- Takes a belt's turning force from the top of a small robot down to a side brush at the floor.
- Heights are from the floor. The bearing is a tapered hole in an ABS tower: 5.5 in diameter at its top, 38.7, and 5.0 at its lower end, 11.
- The tower's top face, 7.6 in diameter, carries the part's weight.
- Belt: round, 1.2 in diameter, centre at 40.2, driven at 353 rpm by a pulley of 8 pitch diameter; the brush wants about 160 rpm.
- The brush's hub has a hexagonal socket, 4.15 across flats and 6 deep, from 10.6 down to 4.6. A 2 × 6 tapping screw from below holds it on.
- Torque: up to 4.5 mN m, where the belt slips.
- Dust and hair at the lower end; it runs dry or lightly greased.
- The robot has two, so 400,000 a year.

Belt and brush are 30 mm apart in height, so pulley and spindle are one piece, dropped in from above. Acetal slides well in the ABS tower. The speed ratio asks for a pitch diameter of 8 × 353 / 160, about 18.

The spindle tapers from about 5.3 to 4.8, at the same angle as its hole, so the play stays near 0.2 all the way down and both draw from their moulds. It is hollow from above, with a wall of about 1.2, since a solid rod would cool slowly and sink.

Its lower end is a hexagon, 4 across flats and 6 long, which carries the torque; the screw in its pilot hole only keeps the brush from falling off. The hexagon's corners measure 4.6, so it passes through the 5.0 hole. Above, four spokes of 1.4 join the hub to the grooved rim and save material. Two slides form the groove.

CAD program (build123d, mm):

```python
"""Brush pulley."""

from math import radians, tan
from build123d import *

CUT = Mode.SUBTRACT
DRAFT = 1
GAP = 0.2
LEAD = 0.3
SCREW_D = 2.3
PILOT_D = 1.8
BELT_D = 1.2
BELT_Z = 40.2
BRUSH_PULLEY_D = 18
PULLEY_W = 3
BRUSH_WELL_Z = 11
SPINDLE_D = 4.8
SPINDLE_Z = BRUSH_WELL_Z - 2 * GAP
SPINDLE_TOP_Z = BELT_Z - PULLEY_W / 2
HEX_AF = 4
HEX_L = 6
BRUSH_SCREW_D = 2


def lean(height, angle=DRAFT):
    return abs(height) * tan(radians(angle))


def patch(x0, x1, y0, y1, r=0):
    with BuildSketch() as sketch:
        with Locations(((x0 + x1) / 2, (y0 + y1) / 2)):
            RectangleRounded(abs(x1 - x0), abs(y1 - y0), r) if r else Rectangle(abs(x1 - x0), abs(y1 - y0))
    return sketch.sketch


def prism(sketch, z0, z1, draft=DRAFT, mode=Mode.ADD):
    """Extrudes the sketch from z0 to z1, narrowing on the way by the draft."""
    with BuildPart() as solid:
        for face in sketch.faces():
            extrude(face if face.normal_at().Z > 0 else -face, amount=abs(z1 - z0), taper=draft)
        if z1 < z0:
            mirror(about=Plane.XY, mode=Mode.REPLACE)
    add(solid.part.moved(Pos(0, 0, z0)), mode=mode)


def turned(profile, at=(0, 0), mode=Mode.ADD):
    """Revolves a profile of (r, z) about an upright axis; a third number rounds that corner."""
    with BuildPart() as solid:
        with BuildSketch(Plane.XZ) as section:
            Polygon(*[p[:2] for p in profile], align=None)
            for r, z, radius in [p for p in profile if len(p) == 3]:
                fillet(section.vertices().sort_by_distance((r, z, 0))[0], radius)
        revolve(axis=Axis.Z)
    add(solid.part.moved(Pos(*at)), mode=mode)


def post(d, z0, z1, at=(0, 0), draft=DRAFT, mode=Mode.ADD):
    """A round post or hole rooted at z0, d across at its tip z1."""
    turned([(0, z0), (d / 2 + lean(z1 - z0, draft), z0), (d / 2, z1), (0, z1)], at, mode)


def pilot(mouth, end, at=(0, 0), mode=CUT, screw=SCREW_D):
    """A drafted pilot hole for a tapping screw."""
    r, step = PILOT_D * screw / SCREW_D / 2 + 0.03, LEAD if end > mouth else -LEAD
    turned([(0, mouth), (r + LEAD, mouth), (r, mouth + step), (r - lean(end - mouth, 0.55), end), (0, end)], at, mode)


def belt_groove(pitch_d):
    r, flank = pitch_d / 2, BELT_D / 2
    with BuildPart() as groove:
        with BuildSketch(Plane.XZ):
            with Locations((r, BELT_Z)):
                Circle(flank)
            Polygon((r, BELT_Z - flank), (r + 1, BELT_Z - flank - 0.25), (r + 1, BELT_Z + flank + 0.25), (r, BELT_Z + flank), align=None)
        revolve(axis=Axis.Z)
    add(groove.part, mode=CUT)


def hexagon(across_flats):
    with BuildSketch() as sketch:
        RegularPolygon(across_flats / 2, 6, major_radius=False, rotation=30)
    return sketch.sketch


r, low, top = BRUSH_PULLEY_D / 2, SPINDLE_TOP_Z, BELT_Z + PULLEY_W / 2
with BuildPart() as pulley:
    turned([(r - 2, low), (r + 0.7, low), (r + 0.7, top), (r - 1.9, top)])
    belt_groove(BRUSH_PULLEY_D)
    for spoke in (patch(1.5 - r, r - 1.5, -0.7, 0.7), patch(-0.7, 0.7, 1.5 - r, r - 1.5)):
        prism(spoke, low, top - 0.5)
    post(7, low, top)
    # Hollow spindle, with the hexagon that turns the brush and the pilot for the screw that holds it on
    post(SPINDLE_D, low, SPINDLE_Z, draft=0.55)
    with BuildPart():
        prism(hexagon(HEX_AF), SPINDLE_Z, SPINDLE_Z - HEX_L, 0)
        turned([(0, SPINDLE_Z), (3, SPINDLE_Z), (3, SPINDLE_Z - HEX_L + 1.2), (1.8, SPINDLE_Z - HEX_L), (0, SPINDLE_Z - HEX_L)], mode=Mode.INTERSECT)
    post(2.4, top, SPINDLE_Z + 1, draft=0.55, mode=CUT)
    pilot(SPINDLE_Z - HEX_L, SPINDLE_Z - 0.4, screw=BRUSH_SCREW_D)

result = pulley.part
```
